This part holds a spin dryer's motor, shaft-seal housing and bowl in line on its base; 300 a year. From the shaft's axis (x right, y up), the motor behind has a 110 × 3.5 mm pilot and four M8 screws, which thread into this part, on a 145 mm circle at 45° to x; in front, six M8 weld studs on a 240 mm circle, the first on the x axis, hold the bowl's back, which presses in the seal housing, 80 mm in diameter and 16 mm long behind an 88 × 4 mm collar, whose seal runs with 0.25 mm of radial gap and whose underside weeps 7.5 mm behind the bowl's back. A 33.7 mm drain pipe passes at (75, −163), the bowl's back ends at y = −164 below the axis, the base's top lies at y = −237.3 with M8 screws from below at x = 0 and ±80, and the part must bear 60 N m from rotor whirl and lift the 50 kg chamber by an eye bolt.

Alignment decides this part: a 0.25 mm seal gap allows little error between motor and housing. One 25.4 mm plate of 6061 is milled so that the motor's pilot, the housing's seat and the foot are finished in one set-up.

- Through the thickness lie a 4 mm pilot recess, 17.4 mm of 80 mm bore for the housing, and a 4 mm recess for its collar.
- The top is rounded to a 140 mm radius, 20 mm outside the studs. Their holes are counterbored 13 × 5 mm for the weld collars.
- A groove 9.5 mm wide and deep leads from the housing's weep hole down the front face. It ends 34 mm below the bowl's back, where a leak can be seen.
- A 50 mm hole clears the drain pipe by 8 mm all round.
- The foot has three M8 threads 20 mm deep, and the top one for the eye bolt. The bolt's 20 mm collar must lie flat, but the rounded top falls away by 0.36 mm under its edges, so this thread has a spot face 22 mm across and 0.5 mm deep.
- Below the motor the weakest section, at the drain hole, is 220 × 25.4² / 6 = 23,700 mm³, so 60 N m makes only 2.5 MPa.

The model, in OpenSCAD:

```openscad
// Motor mount. The motor's pilot and the seal housing's seat are bored in line from the rear.

$fn = 96;
eps = 0.01;

M8 = [8, 1.25];
M8_CORE = 6.8;
POINT = 0.5 / tan(59);  // length of a drill's point, in diameters
LEAD_IN = 0.5;
SHELF_Y = -275;
MOUNT_H = 25;
BASE_T = 12.7;
BASE_Y = SHELF_Y + MOUNT_H;
FOOT_SCREW_X = [-80, 0, 80];
TROUGH_Y = -178;
DRAIN_AT = [75, -163];
HOSE_D = 41;
STUD_CIRCLE = 240;
STUD_RELIEF = [13, 5];  // the motor mount is counterbored for the studs' weld collars, ISO 13918
MOUNT_T = 25.4;
MOUNT_R = 140;
WEEP_GROOVE = [9.525, 9.5];
EYE_SEAT = [22, 0.5];  // a spot face in the rounded top, for the eye bolt's collar
MOTOR_PILOT = 110;
MOTOR_PILOT_H = 3.5;
MOTOR_CIRCLE = 145;
SEAL_D = 80;
SEAL_COLLAR = [88, 4];

STUD_CLEARANCE = 9;
MOUNT_FOOT = BASE_Y + BASE_T;
PILOT_DEPTH = MOTOR_PILOT_H + 0.5;
COLLAR_RECESS = SEAL_COLLAR[0] + 1;
HOSE_PASS = HOSE_D + 9;
WEEP_END = TROUGH_Y - 15;

module circle_of(d, count, start = 0) {
    for (i = [0 : count - 1])
        rotate(start + 360 * i / count) translate([d / 2, 0, 0]) children();
}

module through(d) {
    translate([0, 0, -eps]) cylinder(d = d, h = MOUNT_T + 2 * eps);
}

// A blind M8 hole along +z, with its mouth at the origin.
module tapped(tap_depth) {
    depth = tap_depth + 3 * M8[1];
    rotate_extrude()
        polygon([
            [0, -eps], [M8[0] / 2, -eps], [M8[0] / 2, tap_depth],
            [M8_CORE / 2, tap_depth], [M8_CORE / 2, depth],
            [0, depth + POINT * M8_CORE]
        ]);
}

module plate() {
    linear_extrude(MOUNT_T) {
        circle(MOUNT_R, $fn = 360);
        translate([-MOUNT_R, MOUNT_FOOT]) square([2 * MOUNT_R, -MOUNT_FOOT]);
    }
}

// The motor's pilot, the seal's seat and the recess for its collar, with their lead-ins.
module bore() {
    seat = MOUNT_T - SEAL_COLLAR[1];
    rotate_extrude($fn = 192)
        polygon([
            [0, -eps],
            [MOTOR_PILOT / 2 + LEAD_IN + eps, -eps],
            [MOTOR_PILOT / 2, LEAD_IN],
            [MOTOR_PILOT / 2, PILOT_DEPTH],
            [SEAL_D / 2, PILOT_DEPTH],
            [SEAL_D / 2, seat - LEAD_IN],
            [SEAL_D / 2 + LEAD_IN, seat],
            [COLLAR_RECESS / 2, seat],
            [COLLAR_RECESS / 2, MOUNT_T + eps],
            [0, MOUNT_T + eps]
        ]);
}

module weep_groove() {
    translate([0, 0, MOUNT_T - WEEP_GROOVE[1]])
        linear_extrude(WEEP_GROOVE[1] + eps)
            hull()
                for (y = [0, WEEP_END])
                    translate([0, y]) circle(d = WEEP_GROOVE[0]);
}

difference() {
    plate();
    bore();
    translate(DRAIN_AT) through(HOSE_PASS);
    weep_groove();  // it drains the seal housing's weep hole

    circle_of(MOTOR_CIRCLE, 4, 45) through(M8[0]);
    circle_of(STUD_CIRCLE, 6) {
        through(STUD_CLEARANCE);
        translate([0, 0, MOUNT_T - STUD_RELIEF[1]])
            cylinder(d = STUD_RELIEF[0], h = STUD_RELIEF[1] + eps);
    }
    for (x = FOOT_SCREW_X)
        translate([x, MOUNT_FOOT, MOUNT_T / 2]) rotate([-90, 0, 0]) tapped(20);
    translate([0, MOUNT_R, MOUNT_T / 2]) rotate([90, 0, 0]) {  // the chamber is lifted by an eye bolt
        tapped(16);
        translate([0, 0, -eps]) cylinder(d = EYE_SEAT[0], h = EYE_SEAT[1] + eps);
    }
}
```
